One of two halves that enclose a robot finger's drive and form its knuckle; 800 a year, indoors.
- Datum: knuckle axis at the split face; y to the back, z up. The finger's fork, 12.3 mm inside, straddles both halves.
- Crank: web 4.8 mm thick, bushes 7.22 × 3 mm starting 2.45 mm from the split. Its pin runs at 7.2 mm radius from (−5.3, 4.9) down through 90°, with 1.5 mm rods beside the web.
- Spindle: 5.6 mm in front, tilted 5°. Nut 5.92 mm deep. Motor shoulder at z −26, neck 5.6 × 1.7 mm, then a 1.1 mm flange with flats 8.24 mm apart.
- Link 1.5 mm thick, on a 2.01 mm pin at (3.8, 4.5).
- Other half: 2.01 mm dowel at (0.9, −19.5), M2 threads at (0.4, −13.5) and (−9.3, −23.5).
- Frame: face at y −12, 1.8 mm holes 4 mm from the split, z −10.2 and −17.5.
- Back shell: on the little finger, its M2 screw enters 2.8 mm from the outer side at (4.2, −20.8).
- Return spring, 4.5 mm, from the crank's tail, at (4.6, −7.7) with the finger straight, to (8.25, −56).
- Spindle force: 361 N.

All the rooms open towards the split face, so a mill reaches them from one side. 6061 is strong enough, and 800 a year don't repay a casting tool when the pin holes must be reamed anyway.

The half is 6 mm thick. The rod channel goes 4.1 mm deep and leaves a 1.9 mm wall, which keeps the rods on their pins. The crank's room is 2.55 mm deep and the link's slot 1.6 mm. The bush sits 2.9 mm deep against a lip, 0.1 mm proud, so the crank runs against bronze.

The two channels together are 8.2 mm wide, so closing the halves squeezes the motor's flats by 0.04 mm and stops the motor turning. As the finger closes, the motor's shoulder presses up against the housing's foot, which takes the 361 N.

The link's pin is tight in a 2.00 mm hole and locates the half. The dowel only clocks it, so its hole is 2.04 mm and forgives the scatter in pin distance. Countersunk M2 screws close the halves and stay flush, and two blind M1.6 threads meet the frame.

The model, in build123d:

```python
"""Left housing."""

import math
from build123d import *

PIN_LEAD_IN = 0.3
KNUCKLE_Y = 2
FINGER_RANGE = 90
PIN_D = 2
DOWEL_ROOM = 0.04  # the left half's dowel hole is reamed so much larger, for the scatter of the pins' distance
ANCHOR, THUMB_ANCHOR = (3.8, 4.5), (5, 6.2)  # fixed pins of the first link, y and z from the knuckle
BLOCK_W, BLOCK_NOSE, BLOCK_TOP, BLOCK_SLOT = 12, -11, 9.5, 3.2
SLOT_FLOOR, THUMB_WINDOW = -1.5, (-7.4, 2.5)  # the thumb's slot is bridged in front of this y and above this z
BLOCK_FACE, BLOCK_BACK = -12, 7
CRANK_R = 7.2
CRANK_T = 4.8
CRANK_ROOM, HUB_ROOM, CRANK_FLOAT = 5.1, 4.1, 0.05
BUSH_D = 7.2
BUSH_L = 3
BUSH_LIP_D = 6.4
SEAT_MOUTH = 7.8
HOUSING_SCREWS = {"finger": ((0.4, -13.5), (-9.3, -23.5)), "thumb": ((0.2, -12), (-9.5, -14.5))}
DOWELS, COVER_HOLE = {"finger": (0.9, -19.5), "thumb": (0, -8)}, (4.2, -20.8)  # the anchor pin locates the halves, and a dowel clocks them
FACE_SCREW_X, FACE_SCREW_Z, FACE_TAP = 4, (-10.2, -17.5), 3.1
BACK_SCREW_X, BACK_SCREW_Z, BACK_TAP = 3.8, (-7.4, -13.4), 3.2
DRIVE_TILT = 5
SPINDLE_Y = -5.6
CRANK_UP = {"finger": 48, "thumb": -18}
BOW_ROOM = ((-7, -4.6, 2.1), (-6.4, -7, 2.1))
DRIVE_FOOT = {"finger": -26, "thumb": -17.8}
ROD_EYE = 2.5
ROD_ROOM = 8.2
STOP_GAP = 0.25
NUT_DEPTH = 6
GUIDE_TOP = -4.2
MOTOR_NECK, NECK_L, NECK_PLAY = 5.6, 1.7, 0.1
TAIL_R = 9
TAIL_ANGLE = -59
RETURN_D = 4.5
RETURN_DROP = -56
TOE_R, TOE_ANGLE, TOE_NOSE = 5.5, -16, 2  # the thumb's crank has a toe
PUSH_D = 4
PUSH_SEAT = (4.1, -15)
THUMB_RANGE = 35
SPINE_BACK = 9.5
TAP_DRILL = {1.6: 1.25, 2: 1.6, 2.5: 2.05, 3: 2.5, 4: 3.3, 6: 5}
PITCH = {1.6: 0.35, 2: 0.4, 2.5: 0.45, 3: 0.5, 4: 0.7, 6: 1}
CLEAR = {1.6: 1.8, 2: 2.2, 2.5: 2.7, 3: 3.4, 6: 6.6}
SINK_D = 4.6  # for M2 countersunk heads


def turned(point, degrees):
    c, s = math.cos(math.radians(degrees)), math.sin(math.radians(degrees))
    return point[0] * c - point[1] * s, point[0] * s + point[1] * c


def plus(a, b):
    return a[0] + b[0], a[1] + b[1]


def heading(a, b):
    return math.degrees(math.atan2(b[1] - a[1], b[0] - a[0]))


def chained(corners):
    """A face from corners (start, middle, end), joined by straight lines; a sharp corner has no middle."""
    edges = []
    for (start, middle, end), following in zip(corners, corners[1:] + corners[:1]):
        if middle:
            edges.append(Edge.make_three_point_arc(start, middle, end))
        if math.dist(end, following[0]) > 1e-6:
            edges.append(Edge.make_line(end, following[0]))
    face = Face(Wire(edges))
    return face if face.normal_at().Z > 0 else -face


def outline(*points):
    """A polygon; a third number rounds that corner."""
    corners = []
    for before, here, after in zip(points[-1:] + points[:-1], points, points[1:] + points[:1]):
        at, radius = Vector(here[:2]), here[2] if len(here) > 2 else 0
        a, b = (Vector(before[:2]) - at).normalized(), (Vector(after[:2]) - at).normalized()
        half = math.acos(a.dot(b)) / 2
        spots = (at + a * radius / math.tan(half), at + (a + b).normalized() * radius * (1 / math.sin(half) - 1), at + b * radius / math.tan(half)) if radius else (at, None, at)
        corners.append(tuple(p if p is None else (p.X, p.Y) for p in spots))
    return chained(corners)


def around(*circles):
    """The outline that runs anticlockwise round circles (u, v, radius); a negative radius is a hollow, 0 a corner."""
    normals = [heading(a, b) - math.degrees(math.acos((a[2] - b[2]) / math.dist(a[:2], b[:2]))) for a, b in zip(circles, circles[1:] + circles[:1])]
    corners = []
    for (u, v, radius), come, go in zip(circles, normals[-1:] + normals[:-1], normals):
        sweep = (go - come) % 360 - (360 if radius < 0 else 0)
        spots = [plus((u, v), turned((radius, 0), come + sweep * k / 2)) for k in range(3)]
        corners.append((spots[0], spots[1] if radius else None, spots[2]))
    return chained(corners)


def box_outline(u0, u1, v0, v1, radius=0):
    return outline((u0, v0, radius), (u1, v0, radius), (u1, v1, radius), (u0, v1, radius))


def along_x(face, x0, x1, mode=Mode.ADD):
    extrude(Plane.YZ.offset(x0) * face, x1 - x0, dir=(1, 0, 0), mode=mode)


def rod(at, way, d, length):
    return Solid.make_cylinder(d / 2, length, Plane(at, z_dir=way))


def hole(at, way, d, depth, mouth=0):
    """A hole from a face inward; mouth is the diameter of its chamfer or countersink."""
    add(rod(at, way, d, depth), mode=Mode.SUBTRACT)
    if mouth:
        add(Solid.make_cone(mouth / 2, d / 2, (mouth - d) / 2, Plane(at, z_dir=way)), mode=Mode.SUBTRACT)


def blind_thread(at, way, d, depth):
    hole(at, way, d, depth)
    hole(at, way, TAP_DRILL[d], depth + 2 * PITCH[d])


def cross_holes(spots, d):
    for y, z in spots:
        hole((-20, y, z), (1, 0, 0), d, 40)


CRANK_TURN = {"finger": FINGER_RANGE, "thumb": -THUMB_RANGE}
TAIL, TOE = turned((TAIL_R, 0), TAIL_ANGLE), turned((TOE_R, 0), TOE_ANGLE)
BUSH_FACE = CRANK_T / 2 + CRANK_FLOAT
TILTED = Rot(0, 0, DRIVE_TILT)


def crank_pin(kind, turn=0):
    return turned((-CRANK_R, 0), DRIVE_TILT - CRANK_UP[kind] + turn)


def foot_corner(kind, y, gap=0):
    """Where the module's tilted foot reaches this y."""
    return y, (DRIVE_FOOT[kind] - gap) / math.cos(math.radians(DRIVE_TILT)) + y * math.tan(math.radians(DRIVE_TILT))


def housing_side_view(kind):
    return outline((*foot_corner(kind, BLOCK_FACE), 2), (*foot_corner(kind, BLOCK_BACK), 2), (BLOCK_BACK, -3, 3), (5.7, 6.2, 2.5), (0, BLOCK_TOP, 3), (BLOCK_NOSE, BLOCK_TOP, 5),
                   (BLOCK_NOSE, -4, 4), (BLOCK_FACE, -6.2, 2))


def eye_way(kind):
    """The curved slot in which the rods' upper eyes run."""
    first, last = sorted((0, CRANK_TURN[kind]))
    r, angle = ROD_EYE + STOP_GAP, lambda turn: heading((0, 0), crank_pin(kind, turn))
    cap = lambda turn, start: tuple(plus(crank_pin(kind, turn), turned((r, 0), angle(turn) + start + k * 90)) for k in range(3))
    flank = lambda radius, *turns: tuple(turned((radius, 0), angle(turn)) for turn in turns)
    middle = (first + last) / 2
    return chained([flank(CRANK_R + r, first, middle, last), cap(last, 0), flank(CRANK_R - r, last, middle, first), cap(first, 180)])


def housing_pockets(kind):
    """Outlines and width, across both halves, of each room in the split face."""
    hub, eye, neck, foot = (0, 0, HUB_ROOM), ROD_EYE + STOP_GAP, (MOTOR_NECK + NECK_PLAY) / 2, DRIVE_FOOT[kind]
    arm = around(hub, *((*crank_pin(kind, turn), eye) for turn in sorted((0, CRANK_TURN[kind]))))
    guide = box_outline(SPINDLE_Y - NUT_DEPTH / 2, SPINDLE_Y + NUT_DEPTH / 2, foot + NECK_L - NECK_PLAY, GUIDE_TOP, 1.05)
    pockets = {"rod channel": ([eye_way(kind), TILTED * guide, *[TILTED * around(*BOW_ROOM)] * (kind == "finger")], ROD_ROOM),
               "motor neck": ([TILTED * box_outline(SPINDLE_Y - neck, SPINDLE_Y + neck, foot - 4, foot + 6)], 2 * neck)}
    if kind == "finger":
        way = RETURN_D / 2 + 0.35
        tail, back, hook = (*TAIL, way), (TAIL_R + 1, SLOT_FLOOR, way), (SPINE_BACK - KNUCKLE_Y, RETURN_DROP, way)
        return pockets | {"link slot": ([box_outline(-16, 11, SLOT_FLOOR, 15)], BLOCK_SLOT), "crank room": ([arm, around(hub, tail, back), around(tail, hook, back)], CRANK_ROOM)}
    toes, (y, z), bore = [(*turned(TOE, turn), TOE_NOSE + 0.5) for turn in (CRANK_TURN[kind], 0)], PUSH_SEAT, PUSH_D / 2 + 0.1
    reliefs = [around(*((y + side * (bore - inward), z + inward, 0.8) for inward in (0.55, 1.2))) for side in (-1, 1)]
    return pockets | {"link slot": ([box_outline(-16, 0, SLOT_FLOOR, THUMB_WINDOW[1]), box_outline(THUMB_WINDOW[0], 11, SLOT_FLOOR, 15)], BLOCK_SLOT),
                      "crank room": ([arm, around(hub, *toes)], CRANK_ROOM),
                      "spring pocket": ([box_outline(y - bore, y + bore, z, -3, 0.8), *reliefs], 2 * bore)}


def housing_pins(kind, side):
    """Holes of the anchor pin and the dowel: place, how far from the split face each begins, and diameter. The dowel slips into the left half."""
    return [(ANCHOR if kind == "finger" else (-THUMB_ANCHOR[0], THUMB_ANCHOR[1]), BLOCK_SLOT / 2, PIN_D), (DOWELS[kind], 0, PIN_D if side > 0 else PIN_D + DOWEL_ROOM)]


def housing_threads(kind, side):
    """A finger's module is screwed on by its face, the thumb's by its back."""
    if kind == "finger":
        return [((side * FACE_SCREW_X, BLOCK_FACE, z), (0, 1, 0), 1.6, FACE_TAP) for z in FACE_SCREW_Z]
    return [((side * BACK_SCREW_X, BLOCK_BACK, z), (0, -1, 0), 1.6, BACK_TAP) for z in BACK_SCREW_Z]


kind = "finger"
side = -1

outer, way = side * BLOCK_W / 2, (side, 0, 0)
with BuildPart() as half:
    along_x(housing_side_view(kind), *sorted((0, outer)))
    for faces, width in housing_pockets(kind).values():
        for face in faces:
            along_x(face, *sorted((0, side * width / 2)), Mode.SUBTRACT)
    hole((side * CRANK_ROOM / 2, 0, 0), way, BUSH_D, BUSH_FACE + BUSH_L - CRANK_ROOM / 2, SEAT_MOUTH)
    cross_holes([(0, 0)], BUSH_LIP_D)
    for spot, start, d in housing_pins(kind, side):
        hole((side * start, *spot), way, d, BLOCK_W, PIN_D + 2 * PIN_LEAD_IN)
    cross_holes([COVER_HOLE] * (kind == "finger"), 2)
    for y, z in HOUSING_SCREWS[kind]:
        hole((outer, y, z), (-side, 0, 0), *((2, BLOCK_W) if side > 0 else (CLEAR[2], BLOCK_W, SINK_D)))
    for thread in housing_threads(kind, side):
        blind_thread(*thread)

result = half.part
```
